This upright wall joins the front crossmember, a track frame, a travel drive and the rear bulkhead of a 345 kg tracked mower. Measured back from its front end and up from the ground, the crossmember fills 0 to 40 mm at heights 288 to 368; two M12 pivot bolts sit at 250 and 630, 318 high; the drive's 62 mm spigot is at 992, 311 high, with four M10 bolts on a 64 mm square, and is centred by a plate inside the wall; the bulkhead is at 1,206. The track frame stands 35 mm outboard and needs a support 154 high from 279 to 1,034. A cover bolts down with M8 at 604 and 841, at height 368, 14 mm inside the outer face. The drive reacts 180 N m. Grass packs against the wall. We need 300 a year.

One folded sheet can be wall, top rail and track support together, and at 300 a year laser and press brake need no special tool. I use 4 mm S355. The four drive bolts lie 45 mm from the shaft, so each takes 180 / (4 x 0.045) = 1,000 N, or 25 MPa of bearing pressure on a 10 mm bolt.

The top edge folds 25 mm inward as a rail, which stiffens the wall and holds captive M8 nuts. Their 10.5 mm holes are drilled after folding. The lower edge folds 35 mm outward over 755 mm to meet the track frame. The rail stops at the crossmember and is butt-welded to it, and that seam also fills the bend relief.

The spigot hole is 64 mm, so the inner plate does the centring. Two windows of 132 x 46 mm let packed grass be cleared. A 70 mm notch interrupts the rail near the drive.

CAD program (CadQuery, mm):

```python
"""Left wall. The rail butts on the crossmember and is welded to it; the same seam fills the bend relief.
X runs outward from the mower's middle, with the wall's outer face at 482; Y runs rearward, with the wall's front end at -614; Z is the height above the ground."""

import math
import cadquery as cq

CLEAR = {3: 3.4, 4: 4.5, 5: 5.5, 6: 6.6, 8: 9, 10: 11, 12: 13.5, 20: 21}  # clearance holes
CLINCH = {4: (5.4, 0.9, 7.9, 2), 6: (8.7, 0.9, 11, 4), 8: (10.5, 2.2, 12.7, 5.5)}  # self-clinching nuts: hole, shank, diameter, height
TRACK_X = 572
SPROCKET_Y = 378
SPROCKET_Z = 311
BEAM_W = 110
WALL_X, WALL_T, RAIL_Z, RAIL_W, SHELF_Z = 482, 4, 368, 25, 150
SHELF_Y = (-335, 420)  # front and rear ends of the track support
SHELF_L = SHELF_Y[1] - SHELF_Y[0]
FRONT_Y, REAR_Y, WALL_HEEL, MOTOR_NOTCH = -614, 592, 520, (435, 505)
TUBE_W = 40
TUBE_H = 80
BOX_Z = 228
SIDE_BOLT_X = 468
SIDE_BOLT_Y = (-10, 227)
PIVOT_Y = -364
PIVOT_Z = 318
PIVOT_PITCH = 380
DRIVE_BOLTS = 64
DRIVE_PILOT = 62


def polar(r, degrees):
    return r * math.cos(math.radians(degrees)), r * math.sin(math.radians(degrees))


PIVOTS = (PIVOT_Y, PIVOT_Y + PIVOT_PITCH)


def grid(dx, dy):
    return [(s * dx / 2, e * dy / 2) for s in (-1, 1) for e in (-1, 1)]


def bend_point(centre, r, degrees):
    x, z = polar(r, degrees)
    return centre[0] + x, centre[1] + z


DRIVE_BOLTS_AT = [(SPROCKET_Y + y, SPROCKET_Z + z) for y, z in grid(DRIVE_BOLTS, DRIVE_BOLTS)]

inner = cq.Workplane("YZ", origin=(WALL_X - WALL_T, 0, 0))  # X rearward, Y up
bend, tube_end, chin = 2 * WALL_T, FRONT_Y + TUBE_W, RAIL_Z - TUBE_H

wall = inner.polyline([
    (FRONT_Y, RAIL_Z), (FRONT_Y, chin), (tube_end, chin), (-515, SHELF_Z + bend), (WALL_HEEL, SHELF_Z + bend),
    (REAR_Y, BOX_Z), (REAR_Y, RAIL_Z - bend), (tube_end, RAIL_Z - bend), (tube_end, RAIL_Z),
]).close().extrude(WALL_T)

notch = (
    cq.Sketch()
    .push([(sum(MOTOR_NOTCH) / 2, RAIL_Z)])
    .rect(MOTOR_NOTCH[1] - MOTOR_NOTCH[0], 100)
    .reset()
    .vertices()
    .fillet(12)
)
wall = wall.cut(inner.placeSketch(notch).extrude(WALL_T))
wall = wall.cut(inner.pushPoints([(tube_end - WALL_T / 2, RAIL_Z)]).slot2D(28, WALL_T, 90).extrude(WALL_T))  # bend relief

# windows for clearing packed grass
for centre in ((-448, 246), (-130, 196)):
    window = cq.Sketch().push([centre]).rect(132, 46).reset().vertices().fillet(18)
    wall = wall.cut(inner.placeSketch(window).extrude(WALL_T))

# rail, folded inward on both sides of the motor notch
rail_bend = (WALL_X - bend, RAIL_Z - bend)
for start, end in ((tube_end, MOTOR_NOTCH[0]), (MOTOR_NOTCH[1], REAR_Y)):
    rail = (
        cq.Workplane("XZ", origin=(0, end, 0))
        .moveTo(WALL_X, RAIL_Z - bend)
        .threePointArc(bend_point(rail_bend, bend, 45), (WALL_X - bend, RAIL_Z))
        .lineTo(WALL_X - RAIL_W, RAIL_Z)
        .lineTo(WALL_X - RAIL_W, RAIL_Z - WALL_T)
        .lineTo(WALL_X - bend, RAIL_Z - WALL_T)
        .threePointArc(bend_point(rail_bend, WALL_T, 45), (WALL_X - WALL_T, RAIL_Z - bend))
        .close()
        .extrude(end - start)
    )
    wall = wall.union(rail)

# track support, folded outward
shelf_bend = (WALL_X + WALL_T, SHELF_Z + bend)
shelf_end = TRACK_X - BEAM_W / 2
shelf = (
    cq.Workplane("XZ", origin=(0, SHELF_Y[1], 0))
    .moveTo(WALL_X, SHELF_Z + bend)
    .threePointArc(bend_point(shelf_bend, WALL_T, 225), (WALL_X + WALL_T, SHELF_Z + WALL_T))
    .lineTo(shelf_end, SHELF_Z + WALL_T)
    .lineTo(shelf_end, SHELF_Z)
    .lineTo(WALL_X + WALL_T, SHELF_Z)
    .threePointArc(bend_point(shelf_bend, bend, 225), (WALL_X - WALL_T, SHELF_Z + bend))
    .close()
    .extrude(SHELF_L)
)
wall = wall.union(shelf)

wall = wall.cut(inner.pushPoints([(y, PIVOT_Z) for y in PIVOTS]).circle(CLEAR[12] / 2).extrude(WALL_T))
wall = wall.cut(inner.pushPoints([(SPROCKET_Y, SPROCKET_Z)]).circle((DRIVE_PILOT + 2) / 2).extrude(WALL_T))
wall = wall.cut(inner.pushPoints(DRIVE_BOLTS_AT).circle(CLEAR[10] / 2).extrude(WALL_T))
wall = wall.cut(
    cq.Workplane("XY", origin=(0, 0, RAIL_Z - WALL_T))
    .pushPoints([(SIDE_BOLT_X, y) for y in SIDE_BOLT_Y])
    .circle(CLINCH[8][0] / 2)
    .extrude(WALL_T)
)

result = wall
```
